This bracket holds a small knife motor upright on the slide of a tree-tapping tool; 20 are made a year.

Datum: the spindle axis.
- Motor: 60 mm across and 0.74 kg, behind the bracket. It has an 18 mm centring boss 4 mm long and four M4 threads on a 48 mm circle, at 45° to the vertical.
- Knife guard: in front, with a 58 mm flange. Its 18 mm pilot, 3 mm long, must share one bore with the motor's boss, and the same four screws hold it.
- Slide: a flat top face 66 mm below the axis. Two M4 screws come up through it at x = −20 and 22, both in the bracket's middle plane.
- Load along the spindle: 19 N in use and 200 N at most. Motor torque peaks at 0.65 N m.

Chips, latex and dew reach it. The arm carries it, so keep it light.

Boss and pilot together fill 7 mm of one bore, so the plate is 8 mm thick and the two can't meet. It is cut by laser from aluminium 6061-T6, with the bore finished to fit. The lower edge is then milled square to the faces, as the taper of a laser cut would tilt the spindle.

The lower part is 60 mm wide. Round the spindle it becomes a disc of 33 mm radius, which backs the whole motor face and the guard's flange. Four 4.5 mm holes let the guard's screws through into the motor.

The foot is the plate's own lower edge, with two M4 threads up into it, so no angle piece is needed.

A window of 46 × 16 mm above the foot leaves legs 9 and 5 mm wide. They are the weak section: 200 N × 52 mm on 14 × 8 mm of metal gives 70 MPa, and the 19 N of normal work under 7 MPa.

CAD program (FreeCAD, mm):

```python
"""Motor plate, drawn lying flat: Y points up, and the spindle axis is at X = 274, Y = 138. The guard's side is Z = 0, the motor's Z = 8."""

import math
import FreeCAD as App
import Part
from FreeCAD import Vector

PITCH = {3: 0.5, 4: 0.7, 5: 0.8, 6: 1.0, 6.35: 1.27, 8: 1.25, 10: 1.5, 12: 1.75, 16: 1.5}
CLEAR = {3: 3.4, 4: 4.5, 5: 5.5, 6: 6.6, 6.35: 7, 8: 9, 10: 11, 12: 13}
BEAM = dict(side=60)
TOP_PLATE = dict(thick=10)
GUIDE = dict(high=24)  # HGW15 ball guide
SLIDE = dict(thick=8)
SLIDE["z"] = BEAM["side"] / 2 + TOP_PLATE["thick"] + GUIDE["high"]
KNIFE_MOTOR = dict(x=274, z=138, gearbox=(60, 38), circle=48, boss=18)
UPRIGHT_T = 8
MOTOR_FEET = (254, 296)


def tapped(d, depth, point, way):
    """A blind thread down from a point whose outward direction is way, over two more pitches of tap drill and its point."""
    core, end = round(d - PITCH[d], 1), -depth - 2 * PITCH[d]
    down = way * -1
    thread = Part.makeCylinder(d / 2, depth + 1, point + way, down)
    drill = Part.makeCylinder(core / 2, -end, point, down)
    tip = Part.makeCone(core / 2, 0, 0.3 * core, point + way * end, down)
    return thread.fuse([drill, tip])


SLIDE_TOP = SLIDE["z"] + SLIDE["thick"]


def make_motor_plate():
    motor, half = KNIFE_MOTOR, KNIFE_MOTOR["gearbox"][0] / 2
    x, y = motor["x"], motor["z"]
    radius = half + 3
    shoulder = y - math.sqrt(radius**2 - half**2)  # where the sides meet the round head

    left, right = Vector(x - half, shoulder, 0), Vector(x + half, shoulder, 0)
    foot = Part.makePolygon([left, Vector(x - half, SLIDE_TOP, 0), Vector(x + half, SLIDE_TOP, 0), right])
    head = Part.Arc(right, Vector(x, y + radius, 0), left).toShape()
    plate = Part.Face(Part.Wire(foot.Edges + [head])).extrude(Vector(0, 0, UPRIGHT_T))

    cuts = [Part.makeCylinder(motor["boss"] / 2, UPRIGHT_T + 2, Vector(x, y, -1))]
    for k in range(4):
        angle = math.radians(45 + 90 * k)
        spot = Vector(x + motor["circle"] / 2 * math.cos(angle), y + motor["circle"] / 2 * math.sin(angle), -1)
        cuts.append(Part.makeCylinder(CLEAR[4] / 2, UPRIGHT_T + 2, spot))

    for foot_x in MOTOR_FEET:
        cuts.append(tapped(4, 9, Vector(foot_x, SLIDE_TOP, UPRIGHT_T / 2), Vector(0, -1, 0)))

    window = Part.makeBox(46, 16, UPRIGHT_T + 2, Vector(x + 2 - 46 / 2, SLIDE_TOP + 22 - 16 / 2, -1))
    corners = [e for e in window.Edges if e.BoundBox.ZLength > UPRIGHT_T]
    cuts.append(window.makeFillet(4, corners))

    return plate.cut(cuts)


result = make_motor_plate()
Part.show(result)
```
